This block closes the magnetic circuit of a 60 Hz transformer across the open end of an E-shaped core. The E is 114 mm wide and 57 mm thick, with a 38 mm tongue in the middle and a 19 mm leg at each end; the tongue carries 1.4 T, and half its flux returns by each leg. In the E's sheets, the facing windows of two Es leave strips of 19 x 114 mm of good steel. During potting the finished core, 45 N, rests with the far side of this block on two steel bracket legs. They are 1.2 mm thick, lie 48 mm either side of centre, run through the core's thickness, and must centre it sideways although it is lowered in blind. Yearly quantity: 4,000 blocks.

Half the tongue's flux needs half its width, so the block is 19 mm deep and 114 long. That is exactly what the E's windows leave over, so its sheets cost hardly any extra steel. They are stamped from 0.5 mm M400-50A, thin and coated against eddy currents, and interlocked into a packet 57 mm thick.

Two V grooves in the outer edge receive the bracket's legs. Their mouths are 6.8 mm wide, so they catch a leg up to 2.8 mm off line. The 45° sides lead it to a 1.8 mm floor with 0.3 mm of play either side. The grooves are 2.5 mm deep and lie over the E's outer legs, where part of the flux has already turned down, so the 16.5 mm left there is enough. The die cuts them in every sheet, with no machining afterwards.

The part in build123d (millimetres):

```python
"""I packet."""

from build123d import *

CORE_W = 114
STACK = 57
LEG = CORE_W / 6  # outer legs, yokes and windows; the tongue is twice as wide
CORE_H = 5 * LEG
VEE_X, VEE_H, VEE_FLOOR = 48, 2.5, 1.8  # two grooves across the Is centre the core on the bracket's legs

with BuildPart() as packet:
    with BuildSketch():
        with Locations((0, (CORE_H - LEG) / 2)):
            Rectangle(CORE_W, LEG)
        with Locations(*[(x, (CORE_H - VEE_H) / 2) for x in (-VEE_X, VEE_X)]):
            Trapezoid(VEE_FLOOR + 2 * VEE_H, VEE_H, 45, rotation=180, mode=Mode.SUBTRACT)
    extrude(amount=STACK / 2, both=True)

result = packet.part
```
